Needed: 600 hollow shafts a year that carry a robot motor's rotor and drive its reducer at up to 2,500 rpm, with 5.8 N m at peak and 270 N of thrust either way. All distances run back from the reducer's input face, which stands 5 mm out of the reducer's case and is 55 mm across with four M4 threads on 46 mm and a 38 mm bore. On the shaft sit the rotor (bore 72, from 0.5 to 29.5), a ball bearing 60 x 78 x 10 from 36, a brake hub of 59 bore right behind it, and a magnetic ring of 57 bore from 63 to 67. A tube turns inside, 37 mm across where it passes the reducer and up to 39 behind that, on a 35 x 55 x 10 bearing from 53 to 63.

The seats step down toward the rear, 72, 60, 59 and 57 mm, so every part slides on from behind. The outer sizes and the 55 mm bearing inside leave thin walls: 3 mm under the ball bearing and about 1 mm under the magnetic ring. That asks for steel. The brake hub is pressed on with 0.06 mm, which could put up to 0.06 / 59 × 210,000 = 214 MPa into the shaft, so I choose 42CrMo4.

The ball bearing is shut in between a shoulder and the pressed brake hub, which takes thrust both ways without a nut. At the front a 3 mm recess centres the shaft on the reducer, and a 4 mm web takes the M4 screws. The inner bearing's seat has 0.02 mm of play and runs 1.5 mm past it, so that bearing can float.

It is turned from tube and ground at its seats.

The model, in build123d:

```python
"""Large rotor shaft. The reducer's input face lies at z = 40, and the shaft runs back from it toward -z."""

import math
from types import SimpleNamespace
from build123d import *

CLEARANCE = {2.5: 2.9, 3: 3.4, 4: 4.5, 5: 5.5, 6: 6.6, 8: 9}
BOND = 0.05
GROUND_PRESS = 0.06
BEARING_PRESS = 0.01
LEAD_IN = 0.5
CAN_FLANGE, WINDING_GAP, MOUNT, RING_WIDTH, READ_GAP, BOARD, STANDOFF = 3, 1, 5, 4, 1.5, 1.6, 5
WAVE_HEIGHT = 1.5
BEARING_LIP = 1
RETAINER = 1.5
BEARING_FLOAT = 0.02  # play of the tube bearing in the rotor shaft, and of the front bearing in the reducer


def joint_size(**sizes):
    """A joint's sizes, and the stations along its axis that follow from them. z = 0 is the axis of the neck; the output looks to +z."""
    s = SimpleNamespace(**sizes)
    s.front_end = s.leg - WAVE_HEIGHT - s.front_bearing[2]
    s.gear_seat = s.leg - s.gear_out
    s.seat = s.gear_seat - CAN_FLANGE
    s.gear_end = s.gear_seat - s.gear_depth
    s.input_end = s.gear_end - s.input_length
    s.stack_top = s.gear_end - WINDING_GAP - s.winding
    s.stack_end = s.stack_top - s.stack
    s.can_floor = s.stack_end - s.winding - WINDING_GAP
    s.bearing_top = s.can_floor - BEARING_LIP
    s.bearing_end = s.bearing_top - s.bearing[2]
    s.can_end = s.bearing_end - RETAINER
    s.brake_end = s.can_end - s.brake_length
    s.mount_end = s.brake_end - MOUNT
    s.shaft_end = s.mount_end + READ_GAP
    s.ring_top = s.shaft_end + RING_WIDTH
    s.board_top = s.mount_end - BOARD - STANDOFF
    s.board_end = s.board_top - BOARD
    s.motor_ring = s.bearing[0] + 2
    s.hub_floor = s.leg + s.hub_disc
    s.tube_mouth = s.hub_floor + s.tube_nut[3] + LEAD_IN
    s.seal_bore = s.spigot - 0.8 * s.cord
    return s


MR60 = SimpleNamespace(socket=(8.5, 22, 12), plug=(8.5, 22, 10), reach=15, contacts=[(0, 6.5), (0, 0), (0, -6.5)], contact=3.5, hole=2.8)
LARGE_BOARD = SimpleNamespace(
    name="large", d=80, back=35, front=(44, 30), circle=72, screw=3, motor=30.5, connector=MR60, power=(36, 16), bus=(0, 21), brake=(37.5, -25),
    sink=21, sink_step=(23.5, 27.5), sink_circle=72, tongue=(54, 21), earth=(49.5, -14.5))
HEAVY_LINES = {"bus": 3, "minus": 3.2, "plus": 3.2, "earth": 2.2, "purge": 4}
LARGE = joint_size(  # J1 and J2
    name="Large", r=74, leg=90, neck=104, back_bend=105, side_bend=35, throat_bend=12, seam=11, band=11, band_thick=4.5,
    cover_screw=4, cover_screws=((-57, 34, 14), (44, 50, 40)), cover_lip=5,  # x, y and length of each pair; where the back pair's edge is blunted
    wall=4, seat_bore=120, seat_ring=16, mouth=140.6, seal=(142, 6),
    spigot=130, seam_play=0.06, socket_grade="JS7", spigot_length=16, spigot_bore=98, cord=2, o_ring=123, radial=(4, 16, 23), dowel=(5, 14), hub_disc=8,
    gear=32, gear_flange=(140, 11), gear_ring=18, gear_body=115, gear_depth=20, gear_out=25, gear_bore=38, output=104, input=55, input_length=5,
    flange_screws=(5, 25, 12, 130), hub_screws=(5, 16, 12, 72), rotor_screws=(4, 10, 4, 46),  # thread, length, count, circle
    stator=115, stack=25, winding=6.5, rim=2.8, air_gap_d=87, rotor_bore=72, slots=24, poles=28, lead=3.2, window=16,
    bearing=(60, 78, 10), front_bearing=(45, 55, 6), waves=6, input_seal=(63, 5), loop=((76, 42), (75, -30), 36),  # the twist loop's two corners and its top
    tube_bearing=(35, 55, 10), tube_bore=30, tube_flats=33, tube_collar=39, tube_nut=(7, 1.5, 52, 8), output_ring=46,  # the nut's KM number, pitch, diameter and width
    brake=96, brake_length=16, brake_screws=(3, 25, 3, 88), mount_bore=66, board=LARGE_BOARD, shaft_lines=HEAVY_LINES, neck_lines=HEAVY_LINES,
    rated=281, peak=433, tilt=580, speed=150, motor_torque=4.3, motor_amps=(19, 29), brake_torque=5)
DOWN = (Align.CENTER, Align.CENTER, Align.MAX)


def outline(points, plane=Plane.XZ):
    """A closed outline; on the XZ plane it is the half section (radius, z) of a round piece."""
    with BuildSketch(plane) as sketch:
        Polygon(*points, align=None)
    return sketch.sketch


def circle_of(d, count, start=None):
    """Points on a bolt circle; without a start angle they straddle the x axis."""
    start = 180 / count if start is None else start
    angles = [math.radians(start + k * 360 / count) for k in range(count)]
    return [(d / 2 * math.cos(a), d / 2 * math.sin(a)) for a in angles]


def on_top(points, z):
    return [Pos(x, y, z) for x, y in points]


def bore(places, d, depth):
    """Plain holes, down from each place."""
    with Locations(*places):
        Cylinder(d / 2, depth, align=DOWN, mode=Mode.SUBTRACT)


def rotor_web(s):
    return max(s.rotor_screws[0], 3)


def shaft_edges(s):
    """Outside and inside of the rotor shaft, each from the reducer's end back: seats for rotor, bearing, brake hub and encoder ring.
    The brake hub is pressed up against the bearing, which so takes the wave generator's thrust both ways."""
    front, web, c = s.input_end + 3, s.input_end - rotor_web(s), 0.3
    collar, rotor = s.rotor_bore / 2 + 2, (s.rotor_bore - BOND) / 2
    shoulder = min(s.rotor_bore - 1, s.bearing[0] + 5) / 2
    journal, brake, code = (s.bearing[0] + BEARING_PRESS) / 2, (s.bearing[0] - 1 + GROUND_PRESS) / 2, (s.bearing[0] - 3 - BOND) / 2
    outside = [(collar, front), (collar, s.stack_top + 2), (rotor, s.stack_top + 2), (rotor, s.stack_end - 2), (shoulder, s.stack_end - 3), (shoulder, s.bearing_top),
               (journal, s.bearing_top), (journal, s.bearing_end + 0.2 + c), (brake, s.bearing_end + 0.2 - c), (brake, s.ring_top + c), (brake - c, s.ring_top),
               (code, s.ring_top), (code, s.shaft_end + c), (code - c, s.shaft_end)]
    seat, stop = (s.tube_bearing[1] + BEARING_FLOAT) / 2, s.ring_top + s.tube_bearing[2] + 1.5
    inside = [(s.input / 2 + c, front), (s.input / 2, front - c), (s.input / 2, s.input_end), (s.gear_bore / 2, s.input_end), (s.gear_bore / 2, web), (seat - 0.5, web),
              (seat - 0.5, stop), (seat, stop), (seat, s.shaft_end + c), (seat + c, s.shaft_end)]
    return outside, inside


s = LARGE

outside, inside = shaft_edges(s)
thread, _, count, circle = s.rotor_screws
with BuildPart() as shaft:
    revolve(outline(outside + inside[::-1]), Axis.Z)
    bore(on_top(circle_of(circle, count), s.input_end), CLEARANCE[thread], rotor_web(s))

result = shaft.part
```
